A hollow shaft takes the drive from a belt pulley at the back of a robot's forearm to a reducer at the front. Inside it a second tube of Ø22 turns at its own speed.

Datum: the front face of the 6006 bearing (30 × 55 × 13 mm) that alone locates the shaft; it lies behind the datum. The shaft is pushed in from the front. The pulley has a 30 mm bore from 52 to 79 mm behind the datum, with a 4 mm keyway and a set screw at 60 mm. The reducer's input ends 597 mm ahead of the datum. Its bore is 30 mm with a flat 14.2 mm from the centre, and the shaft must be free to slide in it as the aluminium forearm grows with heat.

Torque up to 7 N m, speed up to 3,000 rpm. 300 a year.

Torque is no problem for a tube this size; straightness and whirl are. I use C45 precision tube, 35 mm outside and 24 mm inside, which clears the inner tube by 1 mm all round. Over the 0.61 m between bearing and reducer it would whirl at about 14,000 rpm, far above 3,000.

The long middle stays as drawn, and only the ends are turned. At the rear a step to 30 mm makes the shoulder for the bearing. This sets the tube's size: on a 32 mm tube the shoulder would stand 1 mm high, and the ring's corner is rounded by 1 mm or more, so the two would hardly touch. A 6006 needs a shoulder about 35 mm across, 34.6 mm at the least. Here it stands 2.5 mm high, and its edge is broken by only 0.2 mm, which leaves a face 34.6 mm across. The journal is a light press fit; behind it the tube is slightly smaller, so ring and pulley slide on.

The front end enters the reducer by 20 mm, with a milled flat to drive it. Its shoulder stops 1.1 mm short of the input, which leaves room for heat and tolerances.

The key sits only 1.8 mm deep, because the wall there is 3 mm. The surface is oiled.

CAD program (FreeCAD, mm):

```python
"""Roll tube. Z runs to the rear from the elbow's axis; the brief's datum, the bearing's front face, lies at z = 160."""

import FreeCAD as App
import Part
from FreeCAD import Vector

FOREARM_LENGTH = 790
LEAD_IN = 0.5
JOURNAL = 0.005
SLIP = -0.01
KEYS = {12: (4, 1.5), 19: (6, 2.5), 20: (4, 2.2), 30: (4, 2.2)}  # by shaft: a key's width and how far it stands out; the two tubes have shallow seats
KEY_LENGTH = 12
FOREARM_BACK = 160
ROLL_BELT_X = 228
ROLL_UNIT = dict(output=(84, 66, 6, 8), flange=(138, 126, 5, 8), pilot=113, stations=(5, 14, 24, 56), shaft=32)
ROLL_FACE = 297
HUB_SCREW_Z = -8
SHAFT_FLAT = 0.8
FORWARD = App.Rotation(Vector(0, 1, 0), -90)


def turned(profile, chamfers=LEAD_IN):
    """A body of revolution about Z from (radius, z) corners; square outside corners get a lead-in."""
    corners = [Vector(r, 0, z) for r, z in profile]
    points, count = [], len(corners)
    area = sum(a[0] * b[1] - b[0] * a[1] for a, b in zip(profile, [*profile[1:], profile[0]]))
    for k, p in enumerate(corners):
        u, v = p - corners[k - 1], corners[(k + 1) % count] - p
        outside = u.cross(v).y * area < 0
        if chamfers and p.x > 0 and outside and abs(u.dot(v)) < 1e-6 and min(u.Length, v.Length) > 2.5 * chamfers:
            u.normalize()
            v.normalize()
            points += [p - u * chamfers, p + v * chamfers]
        else:
            points.append(p)
    face = Part.Face(Part.makePolygon(points + points[:1]))
    return face.revolve(Vector(0, 0, 0), Vector(0, 0, 1), 360)


def block(x0, x1, y0, y1, z0, z1):
    return Part.makeBox(x1 - x0, y1 - y0, z1 - z0, Vector(x0, y0, z0))


def flat(d, z0, z1):
    """The flat that drives a D-shaped bore, toward -X."""
    return block(-d, SHAFT_FLAT - d / 2, -d, d, z0, z1)


def small_key(d, length=KEY_LENGTH):
    """A square DIN 6885 A key for a shaft of that size, its back at z = 0."""
    width = KEYS[d][0]
    r, x = width / 2, (length - width) / 2
    plan = Part.Wire([
        Part.LineSegment(Vector(-x, -r, 0), Vector(x, -r, 0)).toShape(),
        Part.Arc(Vector(x, -r, 0), Vector(x + r, 0, 0), Vector(x, r, 0)).toShape(),
        Part.LineSegment(Vector(x, r, 0), Vector(-x, r, 0)).toShape(),
        Part.Arc(Vector(-x, r, 0), Vector(-x - r, 0, 0), Vector(-x, -r, 0)).toShape(),
    ])
    return Part.Face(plan).extrude(Vector(0, 0, -width))


def on_key(d, z):
    """A key's place."""
    return App.Placement(Vector(-(d / 2 + KEYS[d][1]), 0, z), FORWARD)


ROLL_TUBE_FROM = ROLL_FACE + ROLL_UNIT["stations"][3] - FOREARM_LENGTH
ROLL_TUBE_FLOAT = 1  # the rear bearing alone locates the roll tube: its nose slides in the wave generator
ROLL_FLAT_TO = ROLL_TUBE_FROM + ROLL_TUBE_FLOAT
ROLL_KEY_X = ROLL_BELT_X + HUB_SCREW_Z
ROLL_TUBE_R, SHOULDER_EDGE = 17.5, 0.2  # the 6006 needs a shoulder 34.6 across; a full lead-in would leave 34

start, end = ROLL_TUBE_FROM - 20, ROLL_BELT_X + 8
tube = turned([(12, start), (15 + SLIP, start), (15 + SLIP, ROLL_FLAT_TO + 0.1), (ROLL_TUBE_R, ROLL_FLAT_TO + 0.1),
               (ROLL_TUBE_R, FOREARM_BACK - SHOULDER_EDGE), (ROLL_TUBE_R - SHOULDER_EDGE, FOREARM_BACK), (15 + JOURNAL, FOREARM_BACK),
               (15 + JOURNAL, FOREARM_BACK + 14), (15 + SLIP, FOREARM_BACK + 15), (15 + SLIP, end), (12, end)])
tube = tube.cut(flat(30, start, ROLL_FLAT_TO))
tube = tube.cut(small_key(30).transformed(on_key(30, ROLL_KEY_X).toMatrix()))

result = tube
Part.show(result)
```
